A switchboard's right gutter cover and filler strips need an edge that holds and earths them. Measure right of the centre line, back from the cabinet's front and up from the floor.

The seat must lie 25.5 back. It takes the gutter cover's M6 screws, 355 out at heights 583 and 1697, and M6 screws of three filler strips, 340 out at 533, 577 and 1738. The strip at 577 also has a push rivet for a 6.4 mm hole, 264 out; its flanges end 249 out. Breakers fill heights 594 to 1712, and their front plates have folds 323 out, which reach 38 back.

The rail is held by two cross supports, faces 260 back, with M6 threads 392 out at heights 559.5 and 1747. Between these heights, feeder and neutral cables cross into the gutter, from 83 back. A finger may press on the seat with 10 N. Indoors; 1,000 a year.

The cables must pass between the seat and its supports, so the rail is a long angle on two legs. It is bent from 2.5 mm galvanised sheet. The legs, 50 mm high, reach back 234.5 mm to feet on the cross supports. Between them the web is cut away over 1146 mm.

A strip 25 mm deep is left of the web, 33 mm in front of the nearest cable. Without it the 47 mm seat would be flat and bow 10 × 1146³ / (48 × 210,000 × 61) = 24 mm under a finger.

The seat starts 328 mm out, 5 mm clear of the plates' folds. Only at its lower end does it widen inward to 252 mm, to reach the rivet.

Collars drawn behind the M6 holes give four turns of thread, and bare zinc earths what is screwed on. Nine more M6 threads stand at the breaker rows' middles.

The part in OpenSCAD (millimetres):

```openscad
// Right trim rail. X runs right from the outer face of its web, 375 out; Y runs back from the underside of its feet, 260 back; Z runs up from its lower end, at height 522.

$fn = 96;

HEIGHT = 2286;
FRAME_T = 2.5;
COVER_T = 1.5;
REBATE = 24;
CLEAR_6 = 7;
TAP_6 = 6;
TAP_COLLAR = 1.5;  // drawn behind the tapped holes
TRIM_SCREW_X = 355;
TRIM_SCREW_Z = [583, 1697];
UNIT = 1.375 * 25.4;  // mounting unit
ROWS_TOP = 1712;
ROW_UNITS = 32;
ROWS_BOTTOM = ROWS_TOP - ROW_UNITS * UNIT;
PLATE_GAP = 1.4;
FILLER_SCREW = [340, 25];
RED_RIVET_X = 264;
RIVET_HOLE = 6.4;
CROSS_Y = 260;
CROSS_Z = [ROWS_BOTTOM - UNIT, ROWS_TOP + UNIT];
RAIL_FLANGE = 30;
TRIM_X = 375;
TRIM_FOOT_X = 392;
TRIM_WEB = 25;
TRIM_Z = [522, 1768];
TRIM_LEG = 50;
eps = 0.01;

// The two breakers: rows, row height in mounting units
LARGE = [5, 4];
SMALL = [4, 3];
FRAMES = [LARGE, SMALL];
ROW_FRAMES = [for (f = FRAMES) for (k = [1:f[0]]) f[1]];

// The sum of the first n values
function sum(v, n) = n == 0 ? 0 : v[n - 1] + sum(v, n - 1);

// The heights of the rows' centres
ROWS = [for (k = [0:len(ROW_FRAMES) - 1])
    ROWS_TOP - UNIT * (sum(ROW_FRAMES, k) + ROW_FRAMES[k] / 2)];

FILLER_Z = [ROWS_BOTTOM - UNIT - PLATE_GAP, ROWS_TOP + PLATE_GAP];
BLANK_Z = ROWS_BOTTOM - UNIT / 2;
FILLER_SCREW_Z = [FILLER_Z[0] - FILLER_SCREW[1], BLANK_Z, FILLER_Z[1] + FILLER_SCREW[1]];

face = REBATE + COVER_T - CROSS_Y;
high = TRIM_Z[1] - TRIM_Z[0];
tab = RED_RIVET_X - 12 - TRIM_X;
edge = FILLER_SCREW[0] - 12 - TRIM_X;
screws = [
    for (z = TRIM_SCREW_Z) [TRIM_SCREW_X, z],
    for (z = concat(FILLER_SCREW_Z, ROWS)) [FILLER_SCREW[0], z]
];

function arc(centre, r, from, to, steps = 24) =
    [for (i = [0:steps]) let (a = from + (to - from) * i / steps) centre + r * [cos(a), sin(a)]];

// The section of the folded sheet; bends have one thickness inside.
module folded() {
    inner = FRAME_T;
    outer = 2 * FRAME_T;
    face_bend = [-outer, face + outer];
    flange_bend = [inner, -outer];
    polygon(concat(
        [[tab, face]],
        arc(face_bend, outer, -90, 0),
        arc(flange_bend, inner, 180, 90),
        [[RAIL_FLANGE, -FRAME_T], [RAIL_FLANGE, 0]],
        arc(flange_bend, outer, 90, 180),
        arc(face_bend, inner, 0, -90),
        [[tab, face + FRAME_T]]
    ));
}

module rounded_rectangle(w, h, radius) {
    offset(r = radius) square([w - 2 * radius, h - 2 * radius], center = true);
}

// Cutters through all, from sections drawn in YZ and in XZ
module pierce_x() {
    rotate([90, 0, 90]) linear_extrude(2 * HEIGHT, center = true) children();
}

module pierce_y() {
    rotate([90, 0, 0]) linear_extrude(2 * HEIGHT, center = true) children();
}

module at_screws(y) {
    for (s = screws)
        translate([s[0] - TRIM_X, y, s[1] - TRIM_Z[0]]) rotate([-90, 0, 0]) children();
}

difference() {
    union() {
        linear_extrude(high) folded();
        // collars of the tapped holes
        at_screws(face + FRAME_T - eps) cylinder(d = TAP_6 + FRAME_T, h = TAP_COLLAR + eps);
    }
    pierce_x() translate([0, high / 2])
        rounded_rectangle(-2 * (face + TRIM_WEB), high - 2 * TRIM_LEG, 5);
    pierce_y() translate([tab, high])
        rounded_rectangle(2 * (edge - tab), 2 * (TRIM_Z[1] - ROWS_BOTTOM + 5), 5);
    pierce_y() for (z = CROSS_Z)
        translate([TRIM_FOOT_X - TRIM_X, z - TRIM_Z[0]]) circle(d = CLEAR_6);
    pierce_y() translate([RED_RIVET_X - TRIM_X, BLANK_Z - TRIM_Z[0]]) circle(d = RIVET_HOLE);
    at_screws(face - eps) cylinder(d = TAP_6, h = FRAME_T + TAP_COLLAR + 2 * eps);
}
```
